Please draw the fixed axle on which one wheel of a small indoor robot turns. We use 80,000 a year.

Measure from the inner face of the plastic boss that holds it, outward along the axle. The boss is 7.3 mm thick. The wheel's plain bush has a bore of 5.985 mm as fitted, and runs from 7.5 to 17.5 mm. An M3 × 6 screw with a washer 0.8 mm thick and 9 mm across keeps the wheel on, and the bush should have 0.2 mm of clearance under it.

The worst load is a cat on one wheel: 54 N across the axle at 11.3 mm. The axle must neither turn in the boss nor pull out through it when the wheel is tugged. Inward of the boss there is 5 mm of free room. Expect damp floors and no oiling.

A journal of 5.9 mm leaves just under 0.1 mm of play in the bush. Its worst bending is at the boss's outer face: 54 N × 4 mm over a section modulus of 20.2 mm³ gives 11 MPa, which soft steel bears easily.

The axle is moulded into its boss. A 9 mm head, 1.5 mm thick, lies against the inner face and takes any tug on the wheel. A knurl of 6.2 mm stops it from turning. The journal ends 17.7 mm out, so the washer clamps on steel and leaves the bush its 0.2 mm.

The screw reaches 5.2 mm in, and the M3 thread is 6.5 mm deep in an 8.5 mm hole.

Heading from C10C wire makes head and shank with little waste. The journal is then ground for the bush, and nickel plating keeps rust off.

CAD program (build123d, mm):

```python
"""Stub axle, built along z with outward up; the boss's inner face lies at z = 12."""

from build123d import *

WALL = 2
DISH_IN = 27.5
STUB_D, STUB_KNURL_D, STUB_HEAD_D, STUB_HEAD, STUB_ROOT, STUB_KNURL_END = 5.9, 6.2, 9, 1.5, 12, 18
STUB_THREAD, STUB_THREAD_L, STUB_DRILL_L, END_PLAY = 3, 6.5, 8.5, 0.2
STUB_END = DISH_IN + WALL + END_PLAY
TOP = (Align.CENTER, Align.CENTER, Align.MAX)


def stub_profile(stock=0):
    r, knurl, rim, head = STUB_D / 2 + stock, STUB_KNURL_D / 2, STUB_HEAD_D / 2, STUB_ROOT - STUB_HEAD
    return [(0, head), (rim - 0.3, head), (rim, head + 0.3), (rim, STUB_ROOT), (knurl + 0.2, STUB_ROOT), (knurl, STUB_ROOT + 0.2),
            (knurl, STUB_KNURL_END), (r, STUB_KNURL_END + 0.4), (r, STUB_END - 0.4), (r - 0.3, STUB_END), (0, STUB_END)]


with BuildPart() as stub:
    with BuildSketch(Plane.XZ):
        Polygon(*stub_profile(), align=None)
    revolve(axis=Axis.Z)
    with Locations((0, 0, STUB_END)):
        Cylinder(STUB_THREAD / 2, STUB_THREAD_L, align=TOP, mode=Mode.SUBTRACT)
        Cylinder(1.25, STUB_DRILL_L, align=TOP, mode=Mode.SUBTRACT)
    with Locations((0, 0, STUB_END - STUB_DRILL_L)):
        Cone(0, 1.25, 0.75, align=TOP, mode=Mode.SUBTRACT)

result = stub.part
```
